- Job: shield the battery under a small sand rover from sand and stones thrown up on the left. The right side stays open for the battery plug.
- Datum: the lower left edge of the body at mid-length; x inboard, y forward, z down from the floor's underside.
- Floor: flat plate with M4 threads at x = 29, y = -158, 68 and 158. A frame rail above the floor covers x = 1.5 to 21.5.
- Battery in its cradle: y = -147 to 7, down to z = 61.5.
- The body's side is 400 long, and the shield should lie flush with it.
- The floor is 262 above the ground; keep at least 150 clear.
- Load: thrown sand and light knocks only.
- Two a year.

A light shield that only meets sand and knocks can be one piece of 1.5 mm 5052 sheet, laser cut and folded once, with no tooling to pay for.

- The flange is 36 mm wide. The floor's threads lie 29 mm inboard to stay clear of the frame rail, and this leaves 7 mm of sheet beyond the hole centres.
- Three 4.5 mm holes take M4 screws from below.
- The apron hangs 72 mm, about 10 mm past the battery's cradle, and stays 190 mm above the ground.
- It is 390 mm long at the top and tapers to 276 mm at the foot. At the cradle's lowest level it still reaches 147 mm from the middle, just enough to cover the rear end.
- The two lower corners are rounded to 5 mm, as hands reach under here.

CAD program (build123d, mm):

```python
"""Skirt. The origin is on the outer face, level with the top of the flange. Here z points up, against the brief's z, so the apron hangs toward -z."""

from build123d import *

CLEAR = {2: 2.4, 2.5: 2.9, 3: 3.4, 4: 4.5, 5: 5.5, 6: 6.6}
BODY_W = 310
BODY_L = 400
PANEL_T = 1.5
FLOOR_TOP, FLOOR_T = 267, 5
FLOOR_Z = FLOOR_TOP - FLOOR_T
SKIRT_Z, SKIRT_FOOT, SKIRT_TOP_L, SKIRT_HEAD, SKIRT_FLANGE, SKIRT_R = 190, 276, 390, 8, 36, 5
SKIRT_SCREWS = [(-126, y) for y in (-158, 68, 158)]
HIGH = (Align.CENTER, Align.CENTER, Align.MAX)
UP = (0, 0, 1)


def facing(at, normal, x_dir=None):
    """A place on a face: z points out of the material."""
    return Location(Plane(origin=at, z_dir=normal, x_dir=x_dir))


def drill(points, normal, d, depth):
    with Locations(*[facing(p, normal) for p in points]):
        Cylinder(d / 2, depth, align=HIGH, mode=Mode.SUBTRACT)


def folded_section(plane, middle, t):
    """Sheet of thickness t along a middle line, bent to an inside radius of t."""
    with BuildSketch(plane) as sketch:
        with BuildLine():
            FilletPolyline(*middle, radius=1.5 * t)
        trace(line_width=t)
    return sketch.sketch


SKIRT_HOLES = [(x + BODY_W / 2, y, 0) for x, y in SKIRT_SCREWS]

t, depth = PANEL_T, FLOOR_Z - SKIRT_Z
with BuildPart() as skirt:
    extrude(folded_section(Plane.XZ, [(t / 2, -depth), (t / 2, -t / 2), (SKIRT_FLANGE, -t / 2)], t), amount=BODY_L / 2, both=True)
    with BuildSketch(Plane.YZ) as outline:
        Polygon((-SKIRT_TOP_L / 2, 0), (-SKIRT_TOP_L / 2, -SKIRT_HEAD), (-SKIRT_FOOT / 2, -depth), (SKIRT_FOOT / 2, -depth), (SKIRT_TOP_L / 2, -SKIRT_HEAD), (SKIRT_TOP_L / 2, 0), align=None)
        fillet(outline.vertices().group_by(Axis.Y)[0], SKIRT_R)
    extrude(amount=SKIRT_FLANGE, mode=Mode.INTERSECT)
    drill(SKIRT_HOLES, UP, CLEAR[4], t)

result = skirt.part
```
